- Needed: the axle of a folding backrest, 500 a year. It also draws two toothed rings together when a hand screw is tightened.
- Datum: x along the axle, 0 in the middle of the backrest's tube.
- Backrest tube: bore 25.4 mm, x = -90 to +82, with 5 mm holes in its rear wall at x = -40, 0 and 40. Axle and tube move as one.
- Fixed knuckle on the left: bore 25.4 mm, from x = -134 to -92. A plug closes it as far as x = -122.
- Toothed rings on the right: bore 16 mm, x = 82 to 108.
- Beyond them a fixed cap ends at x = 131. An M8 screw comes through it, and its tip reaches x = 114.5.
- Screw pull: 2.8 kN. When it is slackened, the axle slides 2 mm toward -x.

The axle is a pivot at one end and a tie rod at the other. I turn it from 25 mm drawn 6061-T6 bar, which passes the 25.4 mm bores as it comes.

At x = 80, 2 mm short of the rings, it steps down to 15.8 mm to pass their 16 mm bores. An M8 thread, 20 mm deep, takes the screw over 14.5 mm. The section round it carries 2.8 kN at about 19 MPa, so aluminium is enough.

The left end stops at x = -119. After the 2 mm release stroke it is still 1 mm from the plug. The right end, at 129, stays 2 mm short of the cap, so tightening closes the teeth and not the axle on the cap.

Three 5 mm cross holes take spring pins, which share the pull at under 1 kN each. Both ends have 1 mm chamfers for threading it through the hinge.

The model, in build123d:

```python
"""Hinge axle. Pinned in the hinge tube, so that the wing screw draws that tube's ring into the knuckle's. Its thin end passes through both.
Drawn along z: z here is the brief's x, from the same zero, and the pin holes run along x."""

from build123d import *

LOCK_RING_BORE = 16
HINGE_AXLE_D = 25
HINGE_AXLE_X, HINGE_STEP_X, HINGE_PIN_X = (-119, 129), 80, (-40, 0, 40)
SPRING_PIN_D = 5
BASE = (Align.CENTER, Align.CENTER, Align.MIN)
X = Vector(1, 0, 0)
Z = Vector(0, 0, 1)


def facing(point, axis):
    """A place at point whose z points along axis."""
    return Location(Plane(origin=point, z_dir=axis))


def bore(d, point, along, depth):
    """Cuts a round hole from point into the piece that is being built."""
    with Locations(facing(point, along)):
        Cylinder(d / 2, depth, align=BASE, mode=Mode.SUBTRACT)


def cross_bore(d, point, along, length=200):
    bore(d, Vector(point) - along * (length / 2), along, length)


def turn(profile, mode=Mode.ADD):
    """Revolves (radius, z) points about z."""
    with BuildSketch(Plane.XZ) as half:
        Polygon(*profile, align=None)
    revolve(half.sketch, Axis.Z, mode=mode)


def chamfered_bar(d, start, end, edge=0.5):
    return [(0, start), (d / 2 - edge, start), (d / 2, start + edge), (d / 2, end - edge), (d / 2 - edge, end), (0, end)]


HINGE_JOURNAL, HINGE_THREAD = LOCK_RING_BORE - 0.2, 20
HINGE_AXLE = chamfered_bar(HINGE_AXLE_D, HINGE_AXLE_X[0], HINGE_STEP_X, 1)[:5] + [(HINGE_JOURNAL / 2, HINGE_STEP_X)] + chamfered_bar(HINGE_JOURNAL, *HINGE_AXLE_X, 1)[3:]

with BuildPart() as axle:
    turn(HINGE_AXLE)
    for x in HINGE_PIN_X:
        cross_bore(SPRING_PIN_D, (0, 0, x), X)
    bore(8, (0, 0, HINGE_AXLE_X[1]), -Z, HINGE_THREAD)

result = axle.part
```
